Two such members form one lower arm of a crate-handling robot, so 300 are needed a year. Each links two shaft clamps whose pivots are 800 mm apart. The clamps' lugs have saddles of 25 mm radius, centred on a line 41 mm to one side of the pivots; they are 40 mm wide and reach, along the arm from the elbow's pivot, from 0.5 to 26 mm and from 779 to 821 mm. The member may not reach more than 40 mm past either pivot. It is pushed and pulled with up to 1.2 kN along the pivots' line, swings 30 times a minute, and is wiped daily with disinfectant; its ends get closed.

A round tube of 50 mm fits the saddles and is stiff in every direction. Because it lies 41 mm off the line of force, 1.2 kN bends it with 49 N m: 12.5 MPa, plus 3.5 MPa of direct pull in a 2.3 mm wall.

The wall is not sized by that. The lugs are welded onto it and stress it locally, by an estimated 49 MPa where about 53 would last, which is still to be tested. Stainless 304 welds well and needs no paint.

Each end is sawn at a slant, 25 degrees at the elbow and 45 at the wrist, with the long side toward the pivots. So the tube reaches under the lugs, to 3 and 834 mm, while the far side is cut back. Sawing stock tube needs no tooling. The outer edges are broken by 0.3 mm.

The part in CadQuery (millimetres):

```python
"""Lower tube A."""

from math import cos, radians, sin
import cadquery as cq

LOWER_ARM = 800
EDGE = 0.3
LOWER_TUBE_D = 50
TUBE_OFFSET = 41
TWIN_WALL = 2.3
ELBOW_MITRE, ELBOW_END_X, WRIST_MITRE, WRIST_END_X = 25, 13, 45, 11  # slants of the ends; and where the outer faces of the plates that close them cross the tube's axis, from each pivot along +x, which runs from elbow to wrist
END_PLATE_T = 1.5


def mitre_plane(at_wrist):
    """The cut at one end of the lower tube; z points out of the tube."""
    x, way, angle = (LOWER_ARM + WRIST_END_X, 1, WRIST_MITRE) if at_wrist else (ELBOW_END_X, -1, ELBOW_MITRE)
    out = (way * cos(radians(angle)), -sin(radians(angle)), 0)
    return cq.Plane(origin=(x - way * END_PLATE_T / cos(radians(angle)), -TUBE_OFFSET, 0), xDir=(0, 0, 1), normal=out)


wall = TWIN_WALL

tube = (
    cq.Workplane("YZ", origin=(-LOWER_TUBE_D, -TUBE_OFFSET, 0))
    .circle(LOWER_TUBE_D / 2)
    .circle(LOWER_TUBE_D / 2 - wall)
    .extrude(LOWER_ARM + 2 * LOWER_TUBE_D)
)
for at_wrist in (False, True):
    waste = cq.Workplane(mitre_plane(at_wrist)).rect(4 * LOWER_TUBE_D, 4 * LOWER_TUBE_D).extrude(4 * LOWER_TUBE_D)
    tube = tube.cut(waste)

rims = [edge for end in tube.faces("%PLANE").vals() for edge in end.outerWire().Edges()]
result = tube.newObject(rims).chamfer(EDGE)
```
